Guests and staff open the cabinet of a polished wooden tea cart by this pull. It sits near the upper edge of a side that is hinged at the bottom.

- The side is a 15 mm board with a 4.5 mm hole through it. The inside is within reach before assembly and later for tightening.
- Freeing the catch takes about 20 N, straight out.
- Two or three fingertips must get behind it.
- It should stand out no further than the cart's wheels, 60 mm from the board.
- With the side open it hangs underneath, where knees may brush it, so it has no sharp edges.
- It should suit traditional turned legs.
- Two per cart, 240 a year.

Fingertips need a head to hook behind and some depth to do it in. I turn the knob from mahogany, 23 mm tall. A 20 mm foot covers the hole and spreads the pressure on the board, a 12 mm neck gives room for the fingers, and a 28 mm head overhangs the neck by 8 mm all round. The head's edges and crown are rounded for the knees.

A 4.2 × 32 mm screw from the inside holds it. With a 1 mm washer and the 15 mm board, 16 mm of thread is left for the knob. The grain runs along the axis, which keeps the neck strong but means that the screw bites into end grain. For a 20 N pull, 16 mm is ample. The pilot hole is 2.9 mm wide and 17.5 deep. It leaves about 4.5 mm of wood round it at the neck and 5.5 mm under the crown.

The model, in CadQuery:

```python
"""Knob."""

import cadquery as cq

BOARD = 15  # mahogany-faced plywood
KNOB = [(0, 0), (10, 0), (10, 2.5, 1.5), (6, 5, 3), (6, 10, 3), (14, 13, 4), (14, 20, 5.5), (5, 23, 15), (0, 23)]
KNOB_SCREW = (4.2, 32)


def outline(corners):
    points = [c[:2] for c in corners]
    sketch = cq.Sketch().polygon(points + points[:1])
    for c in corners:
        if c[2:]:
            corner = cq.selectors.NearestToPointSelector((c[0], c[1], 0))
            sketch = sketch.vertices(corner).fillet(c[2]).reset()
    return sketch


def pilot(screw, above):
    """For a screw that has passed through so much above; its tip stays off the floor."""
    d = round(0.7 * screw[0], 1)
    depth = screw[1] - above + 0.5
    return cq.Workplane("XY").circle(d / 2).extrude(depth)


piece = (
    cq.Workplane("XZ")
    .placeSketch(outline(KNOB))
    .revolve(360, (0, 0, 0), (0, 1, 0))
    .cut(pilot(KNOB_SCREW, BOARD))
)

result = piece
```
